The foot of a 5 mm square piezo stack needs a footing that holds it on centre yet lets it tilt slightly as it drives a flexure. The footing lies in a bush's recess, 7 mm in diameter and 1.6 mm deep, whose floor is only a ring round a 6 mm chamber; on the same axis the stack ends in a hardened ball nose of 1.5 mm radius, 0.9 mm proud of a 5 mm square plate, and up to two 0.7 mm leads from each of the stack's four sides must pass into the chamber. Thrust reaches an estimated 200 N (100 N of preload, 40 N from the drive through a 2 to 1 lever, 60 N from the flexure), the air is dry and at room temperature, and 500 are needed a year.

A ball in a cone centres itself and still tilts, so the seat is a disc with a 120° cup. The 1.5 mm radius nose touches it on a 1.5 mm circle, inside the 1.8 mm mouth, so it never rides on the edge.

That circle is 4.7 mm round and carries 200/cos 30° = 231 N, or 49 N/mm. The contact stress is 0.418 × √(49 × 200,000/1.5) = 1,070 MPa, which would dent soft stainless. Hence 420, turned and hardened to 50 HRC.

- **Disc:** 6.9 mm across, a slip fit for glue in the recess, and 2 mm thick, which leaves 1.5 mm under the cup where it bridges the chamber. The back is ground so that it lies flat on the narrow ring.
- **Notches:** four, one for each side of the stack. At 1.5 mm wide they take two 0.7 mm leads side by side. They stop 1.8 mm from the axis, which leaves 0.9 mm of metal round the cup.

The model, in FreeCAD:

```python
"""Stack seat. A cup for the stack's foot, and a notch for the leads from each of its sides."""

from math import radians, tan

import FreeCAD as App
import Part
from FreeCAD import Vector

CUP_D, CUP_ANGLE = 1.8, 120
CUP_DEPTH = CUP_D / 2 / tan(radians(CUP_ANGLE / 2))
SEAT_D = 7
SEAT_H = 2
LEAD_SLOT_W = 1.5
LEAD_SLOT_DEPTH = 1.7
SLIP = 0.05

r = SEAT_D / 2 - SLIP
seat = Part.makeCylinder(r, SEAT_H)
seat = seat.cut(Part.makeCone(CUP_D / 2, 0, CUP_DEPTH))

# Lead slot on +x, round at its inner end and open at the rim
w = LEAD_SLOT_W / 2
inner = SEAT_D / 2 - LEAD_SLOT_DEPTH
end = Part.Arc(Vector(inner + w, w, 0), Vector(inner, 0, 0), Vector(inner + w, -w, 0))
sides = Part.makePolygon([
    Vector(inner + w, -w, 0),
    Vector(SEAT_D / 2, -w, 0),
    Vector(SEAT_D / 2, w, 0),
    Vector(inner + w, w, 0),
])
slot = Part.Face(Part.Wire([end.toShape()] + sides.Edges)).extrude(Vector(0, 0, SEAT_H))

for i in range(4):
    seat = seat.cut(slot.rotated(Vector(0, 0, 0), Vector(0, 0, 1), 90 * i))

result = seat
Part.show(result)
```
